- Oil-tight case for a vehicle winch's worm gear; also carries one drum end. 1,000 a year, salt spray.
- Origin on drum shaft axis, z to the cover, y up.
- Ø40 shaft: bushing Ø48×25, flange seat z=−25; Ø52×7 seal; thrust face z=−59, inside the drum's Ø68 recess (drum starts z=−42).
- Wheel Ø150×32 at z=0.
- Worm Ø51.5×60 along x, y=−92; Ø52 bearings to x=±56, thrust 26 kN; Ø78 caps at x=±76, four M6 on Ø65.
- Cover at z=40: register Ø152; outline R92 plus foot 130 wide to y=−120; M6 on Ø166 every 45° except bottom, and at y=−111, x=0, ±52.
- Frame at x=±94.5: M10 at y=−20, z=±25; 34 kN rope load.
- Drag discs Ø24.6 at (−44, 44), (44, −44); springs seat at z=−24.
- M16 vent, drain.

Two shafts must stay 92 mm apart under 26 kN, in oil, so the case is one casting: A356 aluminium, sand cast round a core and aged to T6. A thousand a year pay for a pattern, not for a die. The outside drafts 1.2° each way from the plane of the worm's axis.

The chamber's radius, 77 to 78 mm, leaves at least 2 mm round the wheel. The worm's bearing bore runs straight through a Ø78 tube, so both seats are bored in one set-up. The tube's 13 mm wall leaves over 3 mm of metal on each side of the M6 holes. Their threads are 15 mm deep, 2.5 diameters, as the caps take the thrust.

Bushing and seal sit in a Ø62 nose that enters the drum's recess and saves 17 mm of length. Bosses inside thicken the wall behind the spring pockets and the frame screws nearest the drum. The frame holes near the cover have no boss, so they are shallower and stay clear of the chamber.

The part in CadQuery (millimetres):

```python
"""Gear housing."""

from math import cos, radians, sin, tan
import cadquery as cq

DRAFT, CAST_R = 1.2, 3
PAD_Y = 94.5  # the faces that the frame bolts to, at x = ±94.5
HOUSING_R = 92.5
DRUM_GAP = 2
DRUM_W = 258
FLANGE_T = 10
DRUM_END = DRUM_W / 2 + FLANGE_T
BUSH_D = 48
LONG_BUSH_L = 28
BUSH_FLANGE_T = 3
WHEEL_WASHER_T = 2
BOSS_D, NOSE_D, RIB_T = 64, 62, 8
CENTRES = 92
RIM_W = 32
HUB_W = 40
CUP_W = 15
BEARING_END = 56
CUP_AT = BEARING_END - CUP_W
BEARING_SEAT = 52.01
CASE_HALF = 40
CASE_WALL, CHAMBER_R, LIP_L, WORM_ROOM_D = 9, 78, 20, 56
WORM_X = DRUM_END + DRUM_GAP + CASE_HALF
SUMP_W, SUMP_DROP = 130, 120
CASE_PAD_TOP, PAD_DROP = 10, 42
TUBE_D, TUBE_END, TUBE_PCD = 78, 76, 65
REGISTER_D = 152
LEAD_IN_D = 52.5
LEAD_IN_L = 5
INNER_BOSS = HUB_W / 2 + WHEEL_WASHER_T + BUSH_FLANGE_T
SEAL_W = 7
SHAFT_SEAL_D = 52
SEAL_SEAT, SEAL_LEAD_IN = SEAL_W + 1, 0.6
NOSE = INNER_BOSS + LONG_BUSH_L - BUSH_FLANGE_T + 1 + SEAL_SEAT
COVER_PCD = 166
COVER_SCREWS = [(COVER_PCD / 2 * sin(radians(a)), COVER_PCD / 2 * cos(radians(a))) for a in range(-135, 136, 45)]
COVER_SCREWS += [(x, 9 - SUMP_DROP) for x in (13 - SUMP_W / 2, 0, SUMP_W / 2 - 13)]
TUBE_SCREWS = [(TUBE_PCD / 2 * cos(radians(a)), TUBE_PCD / 2 * sin(radians(a))) for a in range(45, 360, 90)]
PLUG_D = 16
VENT_SEAT = 90
SPOT_D = 26
DRAIN_AT = 30
DRAG_AT = [(-44, 44), (44, -44)]
DRAG_D = 25
DRAG_POCKET = 16
BOLT_DROP, BOLT_PITCH = 20, 50
BOLT_X = (WORM_X - BOLT_PITCH / 2, WORM_X + BOLT_PITCH / 2)
M6_HOLE, M6_SHORT_HOLE = (6, 15, 5, 18), (6, 12, 5, 14)
M10_HOLE = (10, 19.5, 8.5, 22)
M10_SHORT_HOLE = (10, 14.2, 8.5, 16.5)


def turned(points):
    """Revolves (radius, z) points about Z."""
    return cq.Workplane("XZ").polyline(points).close().revolve(360, (0, 0, 0), (0, 1, 0))


def stepped(d, depth, core, core_depth):
    """A tapped or reamed blind hole, with what is left of the drilled one under it."""
    return turned([
        (0, 0), (d / 2, 0), (d / 2, -depth), (core / 2, -depth),
        (core / 2, -core_depth), (0, -core_depth - 0.3 * core),
    ])


def flared(width, height):
    """Half the section of a cast boss or rib: drafted, with a fillet at its root, z = 0."""
    top, root = width / 2, width / 2 + height * tan(radians(2))
    return (
        cq.Sketch()
        .polygon([(0, -1), (root + 4, -1), (root + 4, 0), (root, 0), (top, height), (0, height), (0, -1)])
        .vertices(cq.selectors.NearestToPointSelector((root, 0, 0)))
        .fillet(CAST_R)
        .reset()
    )


def cast_boss(d, height):
    return cq.Workplane("XZ").placeSketch(flared(d, height)).revolve(360, (0, 0, 0), (0, 1, 0))


def cast_rib(width, height, start, end):
    """A rib along Y."""
    return (
        cq.Workplane("XZ", origin=(0, start, 0))
        .placeSketch(flared(width, height))
        .extrude(start - end)
        .mirror("YZ", union=True)
    )


def case_outline(radius):
    return (
        cq.Sketch()
        .circle(radius)
        .push([(0, -SUMP_DROP / 2)])
        .rect(SUMP_W, SUMP_DROP)
        .reset()
        .clean()
        .vertices("<Y")
        .fillet(9)
        .reset()
        .vertices(cq.selectors.BoxSelector((-SUMP_W, -80, -1), (SUMP_W, -60, 1)))
        .fillet(12)
        .reset()
    )


def gear_case_outside():
    back = (
        cq.Workplane("XY")
        .circle(HOUSING_R)
        .extrude(CASE_HALF, taper=DRAFT)
        .mirror("XY")
        .faces("<Z")
        .edges()
        .fillet(2)
    )
    front = cq.Workplane("XY").placeSketch(case_outline(HOUSING_R)).extrude(CASE_HALF, taper=DRAFT)
    pads = (
        cq.Workplane("XY")
        .center(0, (CASE_PAD_TOP - PAD_DROP) / 2)
        .rect(2 * (PAD_Y + 1), CASE_PAD_TOP + PAD_DROP)
        .extrude(CASE_HALF, taper=DRAFT)
    )
    tube = cq.Workplane("YZ", origin=(0, -CENTRES, 0)).cylinder(2 * TUBE_END, TUBE_D / 2)
    nose = (
        cast_boss(NOSE_D, NOSE - CASE_HALF)
        .rotate((0, 0, 0), (1, 0, 0), 180)
        .translate((0, 0, -CASE_HALF))
    )
    return back.union(front).union(pads).union(pads.mirror("XY")).union(tube).union(nose)


def gear_case_room():
    """Wheel chamber, worm tunnel and bearing bores at their finished sizes; the core leaves stock on the machined faces."""
    floor, lip = CASE_WALL - CASE_HALF, CASE_HALF - LIP_L
    mouth, low = REGISTER_D / 2, -RIM_W / 2 - 2 - floor
    room = (
        turned([
            (0, floor), (CHAMBER_R - 1, floor), (CHAMBER_R, lip),
            (mouth, lip + CHAMBER_R - mouth), (mouth, CASE_HALF), (0, CASE_HALF),
        ])
        .faces("<Z")
        .edges()
        .fillet(4)
    )
    room = room.cut(cast_boss(BOSS_D, -INNER_BOSS - floor).translate((0, 0, floor)))
    for x, y in DRAG_AT:
        room = room.cut(cast_boss(DRAG_D + 12, low).translate((x, y, floor)))
    for x in (-CHAMBER_R, CHAMBER_R):
        room = room.cut(cast_boss(24, low).translate((x, -BOLT_DROP, floor)))
    rib = cast_rib(RIB_T, 5, BOSS_D / 2 - 4, HOUSING_R).translate((0, 0, floor))
    room = room.cut(rib).cut(rib.rotate((0, 0, 0), (0, 0, 1), 180))

    tunnel = (
        cq.Workplane("YZ", origin=(0, -CENTRES, 0))
        .cylinder(2 * CUP_AT - 4, WORM_ROOM_D / 2)
        .edges("%CIRCLE")
        .fillet(CAST_R)
    )
    bearings = cq.Workplane("YZ", origin=(0, -CENTRES, 0)).cylinder(2 * TUBE_END, BEARING_SEAT / 2)
    return room.union(tunnel).union(bearings)


housing = gear_case_outside().cut(gear_case_room())
housing = housing.intersect(cq.Workplane("XY").box(2 * PAD_Y, 400, 200))

# shaft bore, with the seal's seat and lead-in at the nose
housing = housing.cut(turned([
    (0, -NOSE),
    (SHAFT_SEAL_D / 2 + SEAL_LEAD_IN, -NOSE),
    (SHAFT_SEAL_D / 2, -NOSE + SEAL_LEAD_IN / tan(radians(30))),
    (SHAFT_SEAL_D / 2, -NOSE + SEAL_SEAT),
    (BUSH_D / 2, -NOSE + SEAL_SEAT),
    (BUSH_D / 2, NOSE),
    (0, NOSE),
]))
housing = housing.cut(
    cq.Workplane("XY", origin=(0, 0, -CASE_HALF)).pushPoints(DRAG_AT).circle(DRAG_D / 2).extrude(DRAG_POCKET)
)
for x, y in COVER_SCREWS:
    housing = housing.cut(stepped(*M6_SHORT_HOLE).translate((x, y, CASE_HALF)))

for side in (-1, 1):
    tube_face = (side * TUBE_END, -CENTRES, 0)
    housing = housing.cut(
        cq.Workplane("YZ", origin=tube_face).circle(TUBE_D / 2 + 1).extrude(side * (PAD_Y - TUBE_END))
    )
    housing = housing.cut(
        cq.Workplane("YZ", origin=tube_face).circle(LEAD_IN_D / 2).extrude(-side * LEAD_IN_L)
    )
    for y, z in TUBE_SCREWS:
        housing = housing.cut(
            stepped(*M6_HOLE)
            .rotate((0, 0, 0), (0, 1, 0), side * 90)
            .translate((side * TUBE_END, y - CENTRES, z))
        )
    for x, hole in zip(BOLT_X, (M10_HOLE, M10_SHORT_HOLE)):
        housing = housing.cut(
            stepped(*hole)
            .rotate((0, 0, 0), (0, 1, 0), side * 90)
            .translate((side * PAD_Y, -BOLT_DROP, x - WORM_X))
        )

# vent and drain
housing = housing.cut(cq.Workplane("XZ", origin=(0, VENT_SEAT, 0)).circle(SPOT_D / 2).extrude(-5))
housing = housing.cut(cq.Workplane("XZ", origin=(0, VENT_SEAT, 0)).circle(PLUG_D / 2).extrude(18))
housing = housing.cut(
    cq.Workplane("XZ", origin=(DRAIN_AT, -CENTRES - TUBE_D / 2, 0)).circle(PLUG_D / 2).extrude(-18)
)

result = housing
```
